- Front of a plasma cleaner's cabinet, 1000 wide and 1720 mm high, with both front corners; no joint may show. x is from the middle, z from the workshop floor.
- Chamber flange 630 x 580, R20, at z 1137, comes through it. So do hinge brackets 18 x 100 at x 324, 164 above and below, and a latch keeper 38 high, x -344 to -315.
- Lower door: 654 x 600, from z 155.
- At z 1567: touch panel cut-out 192 x 138 (x -200), 22 mm stop button (x 0), switch box 149 x 119 inside and 151 x 121 outside, welded on from behind (x 200). M12 sensor: x -226, z 1470.
- Right side: 13.2 mm gas thread, 80 back, z 910.
- Side doors, 20 thick, start 153 back; their cams grip this part 23 behind the side face. M10 interlocks at z 1135.
- Posts touch both sides, 105 to 145 back. Floor top: z 152. Over the side doors the roof's folded edge, the header, comes down to z 1680.
- Hand loads only; 60 a year.

With no joint allowed, the front and both corners are one sheet of 1 mm DC01. The blank is about 1370 x 1625 mm, so it needs a large laser and brake. The shell is welded to posts, floor and roof, then powder coated.

The corners have an outside radius of 25 mm and run 150 mm back, 3 mm short of the side doors. There the sheet turns in by 22 mm, which is the 20 mm door plus 2 mm, and ends in a lip 25 mm wide. The door cams close behind that lip, and the two folds stiffen the long free edge.

The chamber opening is 632 x 582 and leaves 1 mm round the flange; slots beside it pass the hinge brackets and keeper. The lower opening is 658 x 607, with 2 mm at each side of the door. Between the two openings a band 87 mm high remains.

The model, in build123d:

```python
"""Front shell."""

from build123d import *

WIDTH, HEIGHT = 1000, 1720
HALF = WIDTH / 2
SKIN = 1
FOLD = 2 * SKIN  # outside radius of a fold
CORNER, CORNER_R = 150, 24  # the corners' reach along each side, and their inside radius
OPENING = HALF - CORNER  # half the width of a service door's opening
SKIRT_Z, SILL_Z, HEADER_Z = 95, 110, 1680
REBATE, LIP = 22, 25  # depth of a jamb, and width of the lip that the cams go behind
PANEL_HOLE = {10: 10.2, 12: 12.3, 16: 16.3, 22: 22.3, 25: 25.3, 32: 32.3}  # by the thread that passes; 22 to IEC 60947-5-1
CASTER_H = 101
CASTER_PLATE_T = 10
TUBE = 40
BASE_Z = CASTER_H + CASTER_PLATE_T
FLOOR_Z = BASE_Z + TUBE + SKIN
LEAF_LIFT = 3
LEAF_PLAY = 1
SERVICE_H = 1520
LOWER_W, LOWER_H, LOWER_GAP = 654, 600, 2
SERVICE_Z, LOWER_Z = FLOOR_Z + LEAF_LIFT + SERVICE_H / 2, FLOOR_Z + LEAF_LIFT + LOWER_H / 2
LINTEL_Z, LOWER_OPENING = LOWER_Z + LOWER_H / 2 + LEAF_LIFT + LEAF_PLAY, LOWER_W / 2 + LOWER_GAP
INTERLOCK_IN, INTERLOCK_Y = 16, 220  # from the jamb, and over the door's middle
CONTROL_Z, CONTROL_PITCH = 1567, 200
HMI_CUT_W = 192
HMI_CUT_H = 138
RECESS_W = 149
RECESS_H = 119
SENSOR_X = -226
SENSOR_Z = 1470
AXIS_Z = 1137
FLANGE_H, FLANGE_R = 580, 20
DOOR = 630
SIDE_ELBOW_Y = 80
SIDE_ELBOW_Z = 910
HINGE_X = 324
HINGE_Z = 164
HINGE_H = 100
LINK_T = 18
LATCH_X = -303
KEEPER_X, KEEPER_H = -41, 38
CUT = Mode.SUBTRACT


def across(axis, level):
    return {"X": Plane.YZ.offset(level), "Y": Plane.XZ.offset(-level), "Z": Plane.XY.offset(level)}[axis]


def prism(sketch, axis, start, end, mode=Mode.ADD):
    extrude(across(axis, min(start, end)) * sketch, amount=abs(end - start), dir=getattr(Axis, axis).direction, mode=mode)


def block(x0, x1, y0, y1, z0, z1, mode=Mode.ADD):
    with Locations(((x0 + x1) / 2, (y0 + y1) / 2, (z0 + z1) / 2)):
        Box(abs(x1 - x0), abs(y1 - y0), abs(z1 - z0), mode=mode)


def circles(d, *places):
    with BuildSketch() as sketch:
        with Locations(*(places or [(0, 0)])):
            Circle(d / 2)
    return sketch.sketch


def oblongs(w, h, r=0, *places):
    with BuildSketch() as sketch:
        with Locations(*(places or [(0, 0)])):
            if r:
                RectangleRounded(w, h, r)
            else:
                Rectangle(w, h)
    return sketch.sketch


def outline(*corners):
    """A polygon; a third number rounds that corner."""
    with BuildSketch() as sketch:
        Polygon(*[c[:2] for c in corners], align=None)
        for u, v, radius in (c for c in corners if len(c) == 3):
            fillet(sketch.vertices().sort_by_distance((u, v, 0))[0], radius)
    return sketch.sketch


def folded(t, *corners):
    """The section of a bent sheet that lies to the left of the line. The inside radius is t, or a corner's third number."""
    points = [Vector(*c[:2]) for c in corners]
    lefts = [Vector(0, 0, 1).cross(b - a).normalized() for a, b in zip(points, points[1:])]
    near, far = [], []
    for corner, point, a, b in zip(corners, points, [lefts[0], *lefts], [*lefts, lefts[-1]]):
        other, turn = point + (a + b) * (t / (1 + a.dot(b))), a.cross(b).Z
        r = corner[2] if len(corner) == 3 else t
        radii = [(), ()] if abs(turn) < 1e-6 else [(r + t,), (r,)] if turn > 0 else [(r,), (r + t,)]
        near.append((point.X, point.Y, *radii[0]))
        far.append((other.X, other.Y, *radii[1]))
    return outline(*near, *far[::-1])


def bore(d, axis, start, end, *places):
    prism(circles(d, *places), axis, start, end, CUT)


def grid(du, dv, nu=2, nv=2, middle=(0, 0)):
    return [(middle[0] + (i - (nu - 1) / 2) * du, middle[1] + (j - (nv - 1) / 2) * dv) for i in range(nu) for j in range(nv)]


def trim_jambs(x0, x1, y0, y1):
    """Jambs run from the floor to the header only."""
    block(x0, x1, y0, y1, SKIRT_Z, FLOOR_Z, CUT)
    block(x0, x1, y0, y1, HEADER_Z, HEIGHT, CUT)


right = [(HALF, 0, CORNER_R), (HALF, CORNER), (HALF - REBATE, CORNER), (HALF - REBATE, CORNER + LIP)]
left = [(-c[0], *c[1:]) for c in right[::-1]]
with BuildPart() as shell:
    prism(folded(SKIN, *left, *right), "Z", SKIRT_Z, HEIGHT)
    trim_jambs(-HALF, HALF, CORNER - FOLD, HALF)
    block(-OPENING, OPENING, 0, SKIN, SKIRT_Z, SILL_Z, CUT)
    block(-LOWER_OPENING, LOWER_OPENING, 0, SKIN, FLOOR_Z, LINTEL_Z, CUT)
    for window in (
        oblongs(DOOR + 2, FLANGE_H + 2, FLANGE_R + 1, (0, AXIS_Z)),
        oblongs(LINK_T + 2, HINGE_H + 2, 0, *grid(0, 2 * HINGE_Z, 1, 2, (HINGE_X, AXIS_Z))),
        oblongs(32, KEEPER_H + 2, 0, (LATCH_X + KEEPER_X + 15, AXIS_Z)),
        oblongs(HMI_CUT_W, HMI_CUT_H, 0, (-CONTROL_PITCH, CONTROL_Z)),
        circles(PANEL_HOLE[22], (0, CONTROL_Z)),
        oblongs(RECESS_W, RECESS_H, 0, (CONTROL_PITCH, CONTROL_Z)),
        circles(PANEL_HOLE[12], (SENSOR_X, SENSOR_Z)),
    ):
        prism(window, "Y", 0, SKIN, CUT)
    bore(13.5, "X", HALF - SKIN, HALF, (SIDE_ELBOW_Y, SIDE_ELBOW_Z))
    bore(PANEL_HOLE[10], "X", -HALF, HALF, (CORNER + INTERLOCK_IN, SERVICE_Z + INTERLOCK_Y))

result = shell.part
```
